Every wheel of a concrete screed hangs on a swinging arm, and this part is the arm's pivot housing. Taking the middle of the pivot as datum, two 6 mm steel arm plates stand with their inner faces at ±22.5 mm and have 35.3 mm holes for it. A flanged plain bush, 16 mm bore, 20 mm outside and 20 mm long, enters from each end; its flange is 1.5 mm thick. The whole must turn between bracket cheeks 68 mm apart. The pivot carries 2 kN in work and up to 9 kN if a wheel jams, swinging 13° either way in wet slurry. Production needs 500 a year.

Since the arm plates are steel, the boss is S355, turned and welded in. Its 35 mm outside drops into the plates' holes with 0.3 mm of play.

The length is 64 mm. With both bush flanges that makes 67 mm, which leaves 1 mm between the cheeks. The boss also stands 3.5 mm proud of each plate, so there is a ledge for a fillet weld. Putting the bushes at the very ends sets their middles 44 mm apart, which steadies the arm against side load.

The finished bore is 20 mm right through, with 7.5 mm of wall round it. Welding pulls it out of round, so the bush seats are reamed afterwards in one pass. A boss turned to 20 mm would leave the reamer nothing to cut, so the program draws it as it is turned, with a 19.7 mm bore: that leaves 0.3 mm to ream. Even at 9 kN the bushes see only 9,000 / (2 × 16 × 20) = 14 MPa. Chamfers of 0.5 mm lead the bushes in; they are turned 0.65 mm deep, because the reamer takes 0.15 mm off them.

The part in FreeCAD (millimetres):

```python
"""Arm boss."""

import FreeCAD as App
import Part
from FreeCAD import Vector

BOSS_D, BOSS_L = 35, 64
PIN_D = 16
BUSH_WALL = 2
REAMING = 0.3  # left in the bore, to true the bush seats after welding


def half_section(points):
    """A turned piece's profile from (diameter, z)."""
    corners = [Vector(d / 2, 0, z) for d, z in points]
    return Part.Face(Part.makePolygon(corners + corners[:1]))


outside = BOSS_D
seat = PIN_D + 2 * BUSH_WALL  # the bore when it is reamed
bore = seat - REAMING
low = -BOSS_L / 2
high = BOSS_L / 2
edge = 0.5
lead = edge + REAMING / 2  # reaming leaves a full edge at each mouth

part = half_section([(seat + 2 * edge, low), (outside - 2 * edge, low), (outside, low + edge), (outside, high - edge),
                     (outside - 2 * edge, high), (seat + 2 * edge, high), (bore, high - lead), (bore, low + lead)]
                    ).revolve(Vector(0, 0, 0), Vector(0, 0, 1), 360)

result = part
Part.show(result)
```
